Seal for the connector panel at the back of a robot's base, IP54, 300 a year.

Working from the panel's centre: the panel is a flat steel plate, 330 × 154 mm with 8 mm corners. It is held by eight M6 screws at (±157, ±40) and (±60, ±69). It closes an opening of 294 × 121 mm in a milled iron face. Sockets, hose couplings and a circuit board reach through from the panel into that opening and must stay free.

The seal has to make up for a laser-cut plate that isn't perfectly flat. The fitted gap is to be 1.7 mm. Expect dust, splashes and traces of grease, at 0 to 45 °C. The panel comes off for service now and then.

Grease rules out many soft rubbers, so this is nitrile. It is laser-cut from flat sheet; the outline needs no mould.

Sheet of 2 mm, squeezed to the 1.7 mm gap, gives 15%. That follows a slightly uneven plate. Solid rubber keeps its volume, so the frame widens as it thins: 17 × 0.3 / 1.7 = 3 mm, or about 1.5 mm at each edge. This thin lip does no harm.

The outline repeats the panel's, 330 × 154 mm with 8 mm corners, so it is easy to line up and nothing but the squeezed lip sticks out. A single window of 296 × 122 mm leaves the whole opening free until the screws are tightened. The lip then reaches slightly into it, but stays clear of the sockets, couplings and board.

What remains is a frame 16 to 17 mm wide. The screw holes are 6.6 mm and sit inside that frame, with at least 4.7 mm of rubber on either side. Each screw therefore presses on a closed ring, and water that creeps along its thread meets rubber first.

The part in CadQuery (millimetres):

```python
"""Panel gasket."""

import cadquery as cq

GASKET_THICK = 2
CLEARANCE = {3: 3.4, 4: 4.5, 5: 5.5, 6: 6.6, 8: 9, 10: 11, 12: 13.5, 16: 17.5}


def oblong(width, height, thickness, radius):
    """A plate centred on the origin in x and y, with rounded corners."""
    return (
        cq.Workplane("XY")
        .rect(width, height)
        .extrude(thickness)
        .edges("|Z")
        .fillet(radius)
    )


PANEL_HOLES = [(x, y) for x in (-157, 157) for y in (-40, 40)] + [(x, y) for x in (-60, 60) for y in (-69, 69)]


thickness = GASKET_THICK

holes = cq.Workplane("XY").pushPoints(PANEL_HOLES).circle(CLEARANCE[6] / 2).extrude(thickness)
window = oblong(296, 122, thickness, 3)

plate = oblong(330, 154, thickness, 8).cut(holes).cut(window)

result = plate
```
